Still wine must stay in a bottle, and air out, for weeks between openings, also with the bottle lying down. This part makes that seal between a rigid plastic stopper and a glass mouth. Taking the underside of the stopper's head as zero, the head is 22.8 mm across at its foot. Below it come a boss 12.8 mm across down to -1.2 mm, a 45° taper to a stem 9.4 mm across, and at -5.5 a button 12.4 mm across. Shut, the glass lip lies at -2.3; it is flat from 10.2 to 11.9 mm radius, inside which a 1.2 mm rounding leads into an 18 mm bore. The closure presses with 130 to 165 N, briefly 240 N. Two pockets open in the head's underside within 9 mm radius and must stay dry even while the bottle is open. Users take the part off to wash it at up to 60 °C. Make 500,000 a year.

Air must stay out, which rules out silicone. Food-grade natural rubber of about 50 Shore A seals at this force and stretches far enough to come off for washing.

A flange 3 mm thick and 25.6 mm across lies on the lip. With 2.3 mm between lip and head it is squeezed 0.7 mm, or 23%. Below it a cone narrows from 18.8 to 12.4 mm and leads the seal into the rounded mouth.

The bore follows boss, taper and stem, 0.4 mm smaller on the radius, so it grips all along. To pass the button it stretches from 8.6 to 12.4 mm, or 44%. A cuff 1 mm high grips the head's foot by the same 0.4 mm. Cuff and bore together close the pockets from outside and inside.

It is compression moulded in two plates that part at the 1 mm rim, so the flash stays off the sealing faces.

CAD program (OpenSCAD, mm):

```openscad
/*
Gasket. A flange that seals on the lip, over a cone that leads it into the mouth. Its bore is stretched on boss and stem
and its cuff on the head's foot, so that nothing creeps behind it while the bottle is open.
*/

$fn = 96;

HEAD_FOOT_R = 11.4;
BOSS_R = 6.4;
BOSS_H = 1.2;
STEM_R = 4.7;
STEM_H = 5.5;
BUTTON_R = 6.2;
GASKET_R = 12.8;
CUFF_R = 11.9;
CUFF_H = 1;
FLANGE = 3;
RIM = 1;
STRETCH = 0.4;
PLUG_R = 9.4;

function unit(v) = v / norm(v);

// Points of the arc that rounds the corner p between its neighbours a and b.
function fillet(a, p, b, radius) =
    let (
        u = unit(a - p),
        v = unit(b - p),
        half = acos(u * v) / 2,
        centre = p + unit(u + v) * radius / sin(half),
        middle = atan2(-u[1] - v[1], -u[0] - v[0]),
        sweep = -sign(cross(u, v)) * (180 - 2 * half),
        steps = ceil($fn * abs(sweep) / 360)
    )
    [for (i = [0 : steps])
        let (angle = middle + sweep * (i / steps - 0.5))
        centre + radius * [cos(angle), sin(angle)]];

// Half the section of a round body, from its corners [r, z, edge radius].
module profile(corners) {
    n = len(corners);
    points = [for (c = corners) [c[0], c[1]]];
    polygon([
        for (i = [0 : n - 1])
            each fillet(points[(i + n - 1) % n], points[i], points[(i + 1) % n], corners[i][2])
    ]);
}

corners = [
    [HEAD_FOOT_R - STRETCH, CUFF_H, 0.3],
    [HEAD_FOOT_R - STRETCH, 0, 0.3],
    [BOSS_R - STRETCH, 0, 0.5],
    [BOSS_R - STRETCH, -BOSS_H, 0.6],
    [STEM_R - STRETCH, -BOSS_H - BOSS_R + STEM_R, 1],
    [STEM_R - STRETCH, -STEM_H, 0.6],
    [BUTTON_R, -STEM_H, 0.5],
    [PLUG_R, -FLANGE, 0.5],
    [GASKET_R, -FLANGE, 0.4],
    [GASKET_R, RIM - FLANGE, 0.5],
    [CUFF_R, CUFF_H, 0.3],
];

rotate_extrude()
    profile(corners);
```
